Please take on the lug by which a hydraulic cylinder raises our boom. Two stand side by side under the boom tube with the cylinder's eye between them.

Take the 30 mm pin's axis as datum. The tube's flat underside is 80 mm above it, and the flat is 96 mm wide. The eye needs 64 mm between the lugs and is 56 mm across. A 6 mm dowel under the pin's head stops it turning; it points along the boom toward the tip and ends 18 mm from the axis.

The cylinder pushes with up to 81 kN, shared by both lugs. As the boom moves, the push swings from 44° to 134° against the boom's forward direction. The machine works outdoors on building sites. Yearly need: 300.

The push leans nearly as far forward as back, so the lug widens into a foot both ways: 110 mm ahead of the pin and 90 mm behind it.

Each lug takes 40.5 kN. In 15 mm plate the pin presses with 40,500 / (30 × 15) = 90 MPa. At the steepest lean, 29 kN along the tube, 80 mm from the root, bends the 200 mm foot to 23 MPa.

Two lugs 15 mm thick and 64 mm apart measure 94 mm over all. They just fit the 96 mm flat and stand close to the tube's side walls, which carry the load better than the middle of the flat.

S355 plate is laser-cut and welded on. The eye has a 40 mm radius, so 25 mm of metal surrounds the hole, less at the dowel's notch. The pin hole is left undersize and drilled through both lugs after welding, so that they line up.

CAD program (FreeCAD, mm):

```python
"""Lift lug. The origin is the boom's pivot, not the pin: x runs along the boom toward the tip, z up to the tube, and the pin's axis lies at x = 423, z = -5. y = 0 is the middle of the plate."""

import math
import FreeCAD as App
import Part
from FreeCAD import Vector

BOOM_Z = 155
OUTER = (120, 160, -100, 1345)
LIFT_EYE = (423, -5)
LIFT_LUG_T = 15
SNUG_D = 6
SNUG_PROUD = 3


def sin(a):
    return math.sin(math.radians(a))


def cos(a):
    return math.cos(math.radians(a))


def polar(r, angle, about=(0, 0)):
    return about[0] + r * cos(angle), about[1] + r * sin(angle)


def heading(a, b):
    return math.degrees(math.atan2(b[1] - a[1], b[0] - a[0]))


def side_plate(start, middle, end, corners, t):
    """An arc through three points, closed by straight lines past the corners. Stands in the XZ plane, centred on y = 0."""
    start, middle, end = [Vector(x, -t / 2, z) for x, z in (start, middle, end)]
    points = [end] + [Vector(x, -t / 2, z) for x, z in corners] + [start]
    edges = [Part.Arc(start, middle, end).toShape()]
    edges += [Part.LineSegment(a, b).toShape() for a, b in zip(points, points[1:])]
    return Part.Face(Part.Wire(edges)).extrude(Vector(0, t, 0))


def pin_seat(d, at, stock=0):
    """A pin's hole through a side plate, with a notch toward +x for the snug. stock: what is left a side, to be drilled in line after welding."""
    r = d / 2 - stock
    half = SNUG_D / 2 + 0.2
    mouth = at[0] + math.sqrt(r**2 - half**2)
    tip = at[0] + d / 2 + SNUG_PROUD + 0.4
    return side_plate(
        (mouth, at[1] + half),
        (at[0] - r, at[1]),
        (mouth, at[1] - half),
        [(tip, at[1] - half), (tip, at[1] + half)],
        400,
    )


stock = 0  # draws the finished 30 mm hole; set 1 for the plate as laser-cut, with a 28 mm hole

under = BOOM_Z - OUTER[1] / 2
eye_r = 40
right = (LIFT_EYE[0] + 110, under)
left = (LIFT_EYE[0] - 90, under)

# the plate's sides run from its top corners tangent to the round about the eye
down = heading(left, LIFT_EYE) - math.degrees(math.asin(eye_r / math.dist(left, LIFT_EYE)))
up = heading(LIFT_EYE, right) + math.degrees(math.asin(eye_r / math.dist(LIFT_EYE, right)))

plate = side_plate(
    polar(eye_r, down - 90, LIFT_EYE),
    polar(eye_r, (down + up) / 2 - 90, LIFT_EYE),
    polar(eye_r, up - 90, LIFT_EYE),
    [right, left],
    LIFT_LUG_T,
)
plate = plate.cut(pin_seat(30, LIFT_EYE, stock))

result = plate
Part.show(result)
```
